- Closes the top and back of a holder for six ink tanks and keeps the tanks in place while the print unit moves.
- Datum: the roof that the tanks stand on, and the tanks' middle line; front is the operator's side.
- Tanks: 33 x 52 x 103.5 mm, six in a row at 35 mm pitch.
- Each has a 24 mm filler neck 8 mm ahead of the middle line, and a vent up to 10 mm across, 20 mm behind it. Caps and vents are fitted after the lid.
- The caps' lower rims end 106 mm above the roof.
- Holder: front and side walls, 105 mm high, 218 mm apart inside. The front wall's inner face is 34.8 mm ahead of the middle line; the sides end 30 mm behind it. The walls are 1.2 mm thick and centred on the row of tanks.
- The holder's four 3.4 mm screw holes are 96 mm above the roof: two in the front wall, 82 mm either side of the row's middle, and one in each side wall, 15 mm ahead of the middle line.
- Ink spills are likely.
- 300 a year; removed to change a tank.

There are only 2.5 mm between the tank tops and the caps' rims. Sheet of 1.2 mm DC01 with its top at 105 mm fits there: 0.3 mm above the tanks, 1 mm under the caps and flush with the holder.

One folded piece closes both open sides. The top measures 217 x 64.8 mm and drops into the holder. At the full 218 mm between the side walls, coats of about 0.08 mm on the four faces that meet there would make it 0.3 mm too wide; 217 mm leaves 0.3 mm a side after coating. A rear flange 104.5 mm deep closes the back and stops 0.5 mm above the roof. The front and side flanges are 16 mm deep, enough for four M3 clinch nuts, so the screws go in from outside and no loose nut can fall among the tanks.

Holes of 25 mm leave the necks 0.5 mm all round and hold each tank upright, and 10 mm of sheet remains between neighbours. The vents pass through holes of 11 mm.

It is laser-cut, with the long flange folded last, and powder coated against spills.

The part in CadQuery (millimetres):

```python
"""Tank lid, drawn where it stands in the printer.

The roof is at z = 410, the tanks' middle line at y = -110 and the row's middle at x = -26; front is -y.
"""

import math
import cadquery as cq

SKIN_T = 1.2
CLINCH_HOLE = {3: 4.2, 4: 5.4}
HEAD_X = 83
HEAD_TOP = 410
TANK_MID = -26
TANK_PITCH = 35
TANK_Y = -110
TANK_X = [TANK_MID + TANK_PITCH * (k - 2.5) for k in range(6)]
NECK_D = 24
NECK_Y = -8
VENT_Y = 20
VENT_D = 10
HOLDER_X, HOLDER_Y, HOLDER_TOP = (2 * TANK_MID - HEAD_X - SKIN_T, HEAD_X + SKIN_T), (-146, -80), 515
LID_PLAY = 0.5  # at each side wall, before both are coated

LID_X = (HOLDER_X[0] + SKIN_T + LID_PLAY, HOLDER_X[1] - SKIN_T - LID_PLAY)
LID_Y = (HOLDER_Y[0] + SKIN_T, HOLDER_Y[1])


def mid(span):
    return sum(span) / 2


def wall(plane, length, edge, way, depth, t):
    """A wall folded down from the top: its bend stops short of the corners, the flat below it runs further."""
    top = HOLDER_TOP
    c = math.sqrt(0.5)
    middle = edge + way * 2 * t  # of the bend
    bend = (
        plane.moveTo(edge + way * 4 * t, top)
        .lineTo(middle, top)
        .threePointArc((middle - way * 2 * t * c, top - 2 * t + 2 * t * c), (edge, top - 2 * t))
        .lineTo(edge, top - depth)
        .lineTo(edge + way * t, top - depth)
        .lineTo(edge + way * t, top - 2 * t)
        .threePointArc((middle - way * t * c, top - 2 * t + t * c), (middle, top - t))
        .lineTo(edge + way * 4 * t, top - t)
        .close()
        .extrude(length / 2 - 2.5 * t, both=True)
    )
    flat = (
        plane.moveTo(edge + way * t / 2, top - (3 * t + depth) / 2)
        .rect(t, depth - 3 * t)
        .extrude(length / 2 - t - 0.2, both=True)
    )
    return bend.union(flat)


width, length = LID_X[1] - LID_X[0], LID_Y[1] - LID_Y[0]
lid = (
    cq.Workplane("XY", origin=(mid(LID_X), mid(LID_Y), HOLDER_TOP - SKIN_T))
    .rect(width - 4 * SKIN_T, length - 4 * SKIN_T)
    .extrude(SKIN_T)
)

# Side walls, then front and back
for edge, way in zip(LID_X, (1, -1)):
    lid = lid.union(wall(cq.Workplane("XZ", origin=(0, mid(LID_Y), 0)), length, edge, way, 16, SKIN_T))
for edge, way, depth in zip(LID_Y, (1, -1), (16, HOLDER_TOP - HEAD_TOP - 0.5)):
    lid = lid.union(wall(cq.Workplane("YZ", origin=(mid(LID_X), 0, 0)), width, edge, way, depth, SKIN_T))

# Necks and vents
top = cq.Workplane("XY", origin=(0, 0, HOLDER_TOP - SKIN_T))
lid = lid.cut(top.pushPoints([(x, TANK_Y + NECK_Y) for x in TANK_X]).circle((NECK_D + 1) / 2).extrude(SKIN_T))
lid = lid.cut(top.pushPoints([(x, TANK_Y + VENT_Y) for x in TANK_X]).circle((VENT_D + 1) / 2).extrude(SKIN_T))

# Clinch nuts: front, then sides
lid = lid.cut(
    cq.Workplane("XZ", origin=(0, LID_Y[0] + SKIN_T, 0))
    .pushPoints([(TANK_MID + s * 164 / 2, HOLDER_TOP - 9) for s in (-1, 1)])
    .circle(CLINCH_HOLE[3] / 2)
    .extrude(SKIN_T)
)
lid = lid.cut(
    cq.Workplane("YZ", origin=(LID_X[0], 0, 0))
    .moveTo(-125, HOLDER_TOP - 9)
    .circle(CLINCH_HOLE[3] / 2)
    .extrude(width)
)

result = lid
```
